Outside the edge of a crane trolley's deck, this piece carries the hoist reducer. The middle of the reducer's four M24 bolts lies 50 mm along that edge from the edge's own middle, toward the side that the hoisting torque presses. From there the bolts lie 330 mm to either side, at 60 and 280 mm out from the edge; the reducer's feet are 40 mm thick on 3 mm shims and span 760 mm. Two 20 mm gussets, 400 mm to either side, support from below out to 430 mm. Hoisting torque of 19.6 kN m acts about an axis square to the deck edge, and weight and rope pull add about 43 kN downward, 170 mm off the bolts' middle toward the side that the torque presses. A fitter lines up the reducer and bolts it down from the deck alone. Thirty are needed a year.

The torque arrives as a couple across the bolts: 19.6/0.66 = 30 kN down on one side and up on the other. Weight and rope pull add 43 × 500/660 = 33 kN on the pressed side, so that pair of feet carries about 63 kN.

That pair lies only 70 mm inside a gusset. Over the 800 mm between gussets the moment is 63 × 0.07 × 730/800 = 4.0 kN m. A flat S355 plate, 450 mm wide and 30 mm thick, has about 60,000 mm³ left between its holes, so it sees 67 MPa.

The thickness also serves the bolts. They screw into the plate, so no nut has to be held from below, and an M24 x 70 leaves 27 mm of thread in it after foot and shim. The plate is 1,000 mm long, so it laps both gussets with room for welds. It is one cut rectangle with four holes.

The model, in FreeCAD:

```python
"""Reducer shelf. The origin is the plate's middle; the deck's edge lies along y = 225."""

import FreeCAD as App
import Part
from FreeCAD import Vector

SIDES = (-1, 1)
FRAME_W = 4000
GRAB_X = -350
MODULE = 6
TEETH = 150
DRUM_GAP = MODULE * TEETH
DRUMS_X = (GRAB_X - DRUM_GAP / 2, GRAB_X + DRUM_GAP / 2)
SHELF = (1000, 450, 30)
SHELF_X = 50
REDUCER_Y = -2140
REDUCER_BOLTS = [(-50 + sx * 330, sy * 110 - 30) for sx in SIDES for sy in SIDES]


def plate(length, width, thickness, holes=()):
    """A rectangular plate; holes are (x, y, diameter)."""
    part = Part.makeBox(length, width, thickness, Vector(-length / 2, -width / 2, -thickness / 2))
    for x, y, d in holes:
        part = part.cut(Part.makeCylinder(d / 2, thickness + 2, Vector(x, y, -thickness / 2 - 1)))
    return part


dx, dy = DRUMS_X[1] - SHELF_X, REDUCER_Y + FRAME_W / 2 + SHELF[1] / 2

result = plate(*SHELF, [(x + dx, y + dy, 24) for x, y in REDUCER_BOLTS])
Part.show(result)
```
